- Keeps splashes and disinfectant out of a robot joint, between the housing and its rear cover.
- The housing's rim is a flat oval, 123.4 x 116 mm outside, with a wall of about 4.5 mm. At the +x end, where the housing's side branch begins, the flat face runs on about 6 mm past the oval.
- The cover's rim lies parallel to it. Three feet on the cover hold the gap at 1.4 mm, whatever the screws' torque.
- The feet are 6 mm across. From the oval's centre, with x along the longer axis, they stand at (52.4, 0) and (−29.7, ±40.1).
- The cover comes off for service and must seal again.
- Room temperature, wiped daily; 120 a year.

Because the feet fix the gap, the seal must be soft enough to close it without holding the cover off. Closed-cell EPDM foam does that and doesn't soak up cleaning fluid.

- **Thickness, 2 mm.** In the 1.4 mm gap it is squeezed by 30%. That takes up unevenness in a painted rim and lets the foam spring back when the cover has been off.
- **Width, about 4.5 mm.** The ring follows the housing's wall, so the cover presses on it all round and nothing hangs into the joint. At the branch it stops about 6 mm short of the face's outer edge. That leaves a slit under the cover's rim, 1.4 mm high and about 4 mm deep, which lies outside the seal and must be wiped out too.
- **Feet.** They stand more than 1 mm inside the ring, so it needs no notches and the sealing line is unbroken.

The ring is cut by laser from sheet. That needs no cutting die for 120 pieces a year, and the oval comes straight from the drawing.

The model, in OpenSCAD:

```openscad
// Large cap gasket. Closed-cell foam, drawn at its free thickness.

$fn = 360;

GASKET_T = 2;

d = 116;
wall = 4.5;
cap_slope = 20;

eps = 0.01;

// The barrel's section in the slanted face: an oval.
module cap_rim(r) {
    stretch = 1 / cos(cap_slope);
    scale([stretch, 1]) circle(r);
}

difference() {
    linear_extrude(GASKET_T) cap_rim(d / 2);
    translate([0, 0, -eps])
        linear_extrude(GASKET_T + 2 * eps) cap_rim(d / 2 - wall);
}
```
